Between shoulder and elbow of a small toy robot sits one short link that a child turns by hand. Design the left one.

Millimetres from the shoulder hinge's centre, arm hanging: x outward, y back, z up.
- Shoulder: a pivot along y, 4.6 thick in front and 4.3 behind, in a slot with 9.5 free for the link beside the friction ring. The slot's ends stop the link at 10° and 100° outward, if its sides lie at x −4.3 and 3.7. Inside the shoulder there is room for 4.7 inward of the pivot's axis, and for 6.8 above and outward.
- Elbow: the forearm's pivot, 4 thick, runs along x through (−1.2, 0, −15.3). Its cheeks are 6.15 apart and reach 4.7 above that axis; a recess in the outer one, 7 across and 0.75 deep, holds a friction ring, squeezed to 0.9. Between 4.9 and 6.4 from that axis it has stop faces for a 3 wide stop that points down, at 15° back and 75° forward.
- A child pulls with 70 N and twists either joint with 0.45 N m.
- 100,000 a year, indoor use.

The two pivots cross at right angles, so the link is a block with one bore along y and, below it, a flat eye with a bore along x. Moulded in ABS, it needs a slide for the hinge bore, while the mould's halves form the rest.

The eye is 6 mm thick and 8.6 mm across, with a 4.2 mm bore. A 70 N pull puts 70/(2 × 2.2 × 6) = 2.7 MPa on its sides. A lug 3 mm wide stands out to 6.1 mm from the elbow's axis and meets the forearm's stops. A twist of 0.45 N m pushes on it with 82 N at 5.5 mm, which gives 82 × 1.47/(6 × 3²/6) = 13 MPa at its root, 4.03 mm from the axis.

The neck above the eye is 6.8 mm wide and flares into the block. The block would be too thick to mould solid, so a pocket opens on its inner side, leaving 1.6 mm outside, and two slots core the outer side round the hinge.

The model, in build123d:

```python
"""Upper arm left."""

import math
from functools import cache
from build123d import *

DRAFT = 1
PIN_DRAFT = 0.8
RUNNING = 0.2
ARM_W, ARM_INNER, ARM_OUTER, ARM_END, BARREL_R, LOBE_R = 9.5, -4.3, 3.7, -10, 4.5, 6.6
HINGE_D, PIVOT_D, PIVOT_SINK = 4.6, 4, 0.6  # pivots of arm hinge and elbow; the hinge's runs on past the link by the third
ELBOW = (-1.2, 0, -15.3)
KNUCKLE_R = 4.3
KNUCKLE_T = 6
LUG_W, LUG_L = 3, 6.1  # on the knuckle; it stops the elbow at both ends
X, Y, Z = Vector(1, 0, 0), Vector(0, 1, 0), Vector(0, 0, 1)
CUT, COMMON = Mode.SUBTRACT, Mode.INTERSECT


def outline(corners, grow=0.0):
    """A polygon of (x, y) or (x, y, corner radius), its sides moved outward by grow."""
    points = [Vector(*c[:2]) for c in corners]
    sides = [(b - a).normalized() for a, b in zip(points, points[1:] + points[:1])]
    hand = math.copysign(1, sum(a.cross(b).Z for a, b in zip(points, points[1:] + points[:1])))
    moved = [p + (a + b).cross(Z) * (hand * grow / (1 + a.dot(b))) for p, a, b in zip(points, sides[-1:] + sides, sides)]
    with BuildSketch() as sketch:
        Polygon(*moved[::int(hand)], align=None)
        for corner, point, a, b in zip(corners, moved, sides[-1:] + sides, sides):
            if corner[2:] and corner[2] and (radius := corner[2] + grow * math.copysign(1, hand * a.cross(b).Z)) > 0.1:
                fillet(sketch.vertices().sort_by_distance(point)[0], radius)
    return sketch.sketch


def both_sides(half):
    return half + [(-x, *rest) for x, *rest in half[::-1]]


def oblong(x0, x1, y0, y1, radius=0):
    return [(x0, y0, radius), (x1, y0, radius), (x1, y1, radius), (x0, y1, radius)]


def prism(plane, sketch, length, taper=0, both=False):
    """A sketch drawn out from a plane; with a positive taper it narrows on the way, with a negative one it widens."""
    with BuildPart() as body:
        with BuildSketch():
            add(sketch)
        extrude(amount=abs(length), both=both and not taper)
        if taper:
            draft(body.faces().filter_by(Plane.XY, reverse=True), Plane.XY, taper)
        if length < 0 or both and taper:
            mirror(about=Plane.XY, mode=Mode.ADD if both else Mode.REPLACE)
    return plane.location * body.part


def slab(plane, corners, depth=40, taper=DRAFT, grow=0.0):
    """An outline on a parting plane, drawn out to both sides with draft."""
    return prism(plane, outline(corners, grow), depth, taper, both=True)


def rod(start, way, d, length, taper=0.0):
    """A round boss or pin of diameter d at its start, which widens by its draft."""
    plane = Plane(Vector(start), z_dir=way)
    if not taper:
        return Solid.make_cylinder(d / 2, length, plane)
    return Solid.make_cone(d / 2, d / 2 + length * math.tan(math.radians(taper)), length, plane)


def on_arm(x, z, out):
    """A point (x, z) of the link, turned outward about the hinge by that angle."""
    c, s = math.cos(math.radians(out)), math.sin(math.radians(out))
    return x * c - z * s, x * s + z * c


def hinge_pivot(grow=0.0):
    return rod((0, -ARM_W / 2 - 2, 0), Y, HINGE_D + 0.04 + grow, ARM_W + 2 + PIVOT_SINK, -PIN_DRAFT)


def arm_pocket():
    return prism(Plane((ARM_OUTER - 1.6, 0, -5.8), Y, -X), outline(oblong(-3.2, 3.2, -2.4, 2.4, 0.8)), 8, -DRAFT)


@cache
def make_upper_arm_left():
    lobe_top, lobe_end = on_arm(LOBE_R, 0, 25), (ARM_OUTER, -math.sqrt(LOBE_R ** 2 - ARM_OUTER ** 2))
    with BuildSketch() as knuckle:
        add(outline(oblong(-LUG_W / 2, LUG_W / 2, -10, 0)))
        Circle(LUG_L, mode=COMMON)
        Circle(KNUCKLE_R)
        add(outline(both_sides([(3.4, 0), (3.4, 3.9, 1.5), (4.3, 5.4), (4.3, 6)])))  # the neck flares into the pocket's side walls
    with BuildPart() as arm:
        with BuildSketch(Plane.XZ):
            with BuildLine():
                Polyline(lobe_end, (ARM_OUTER, ARM_END - 1), (ARM_INNER, ARM_END - 1), (ARM_INNER, 0))
                ThreePointArc((ARM_INNER, 0), on_arm(BARREL_R - 0.1, 0, 135), on_arm(BARREL_R, 0, 80))
                Line(on_arm(BARREL_R, 0, 80), lobe_top)
                ThreePointArc(lobe_top, (LOBE_R, 0), lobe_end)
            make_face()
        extrude(amount=ARM_W, both=True)
        add(slab(Plane.YZ, oblong(-ARM_W / 2, ARM_W / 2, ARM_END, 8, 0.8), 8, PIN_DRAFT), mode=COMMON)
        add(prism(Plane((0, 0, ELBOW[2]), Y, X), knuckle.sketch, 5, PIN_DRAFT, both=True) & rod(Vector(ELBOW) - X * KNUCKLE_T / 2, X, 20, KNUCKLE_T))
        root = ELBOW[0] + KNUCKLE_T / 2
        add(prism(Plane.XZ, outline([(root - 0.2, ARM_END - 0.5), (root, ARM_END - 0.5), (root + 0.9, ARM_END), (root + 0.9, ARM_END + 0.3), (root - 0.2, ARM_END + 0.3)]), 3.5, both=True))  # root gusset
        add(rod(Vector(ELBOW) - X * 5, X, PIVOT_D + RUNNING, 10), mode=CUT)
        add(hinge_pivot(RUNNING), mode=CUT)
        add(arm_pocket(), mode=CUT)
        for z in (0.2, -2.2):  # coring slots
            add(prism(Plane((3.6, 0, z), Y, X), outline(oblong(-3.5, 3.5, -0.6, 0.6, 0.4)), 4, -DRAFT), mode=CUT)
    return arm.part


result = make_upper_arm_left()
```
